Each of the four legs of a 25 kg delivery drone needs a foot for wet grass. The leg is an upright carbon tube, 12 mm outside and 10 inside, and it is bonded in. Underneath, the foot carries a glued rubber ring, 74 mm outside, 60 inside and 1.5 thick. The end of the leg must stand 3.5 mm above the ground.

Keep the ground pressure below 20 kPa when the aircraft stands on all four. The worst landing puts 370 N on a single foot, and it may arrive at the very edge. 200 a year, no budget for tooling, and every gram flies.

Standing, a foot carries 25 × 9.8 / 4 = 61 N. At 76 mm across that is 13.5 kPa once the thin ring has sunk in. A wider foot would only lengthen the lever of an edge landing, which is already 370 N × 38 mm = 14 N·m.

That moment shapes the rest. The socket, 12.3 mm wide, goes 40.5 mm down, right through the dome to a 2 mm floor. So the leg itself takes the bending, and the slim neck of 16 mm, narrowing to 15, mainly holds the glue. The dome is solid between a 2 mm rim and the neck, with a 4 mm radius where they meet, because a sharp corner there would start a crack.

Sintered PA12 needs no tool for 200 a year, is tough in the cold and wet, and prints with the socket upright. A lead-in at the top guides the leg and gathers surplus glue.

The model, in build123d:

```python
"""Foot. Solid. The leg reaches down through the dome, and takes the moment of a touch-down on the rim."""

from build123d import *

SOCKET_D = 25.2
LEAD_IN = 0.5
LEG_SOCKET_D = 12.2
FOOT_D = 76
FOOT_RIM = 2
FOOT_DOME = 12
FOOT_NECK_D = 16
FOOT_H = 44
FOOT_FLOOR = 3.5
SOLE_T = 1.5
FOOT_BLEND = 4
HIGH = (Align.CENTER, Align.CENTER, Align.MAX)
Z = Vector(0, 0, 1)


def socket(depth, diameter=SOCKET_D):
    """A blind bore below z = 0 with a lead-in."""
    with BuildPart() as bore:
        Cylinder(diameter / 2, depth, align=HIGH)
        Cone(diameter / 2, diameter / 2 + LEAD_IN, LEAD_IN, align=HIGH)
    return bore.part


rim = SOLE_T + FOOT_RIM
with BuildPart() as foot:
    with BuildSketch(Plane.XZ) as section:
        with BuildLine():
            Polyline((FOOT_NECK_D / 2, FOOT_DOME + 1), (FOOT_NECK_D / 2 - 0.5, FOOT_H), (0, FOOT_H), (0, SOLE_T), (FOOT_D / 2, SOLE_T), (FOOT_D / 2, rim))
            SagittaArc((FOOT_D / 2, rim), (FOOT_NECK_D / 2, FOOT_DOME + 1), -1.5)
        make_face()
        fillet([v for v in section.vertices() if abs(v.Y - FOOT_DOME - 1) < 0.1], FOOT_BLEND)
    revolve(axis=Axis.Z)
    with Locations(Z * FOOT_H):
        add(socket(FOOT_H - FOOT_FLOOR, LEG_SOCKET_D + 0.1), mode=Mode.SUBTRACT)

result = foot.part
```
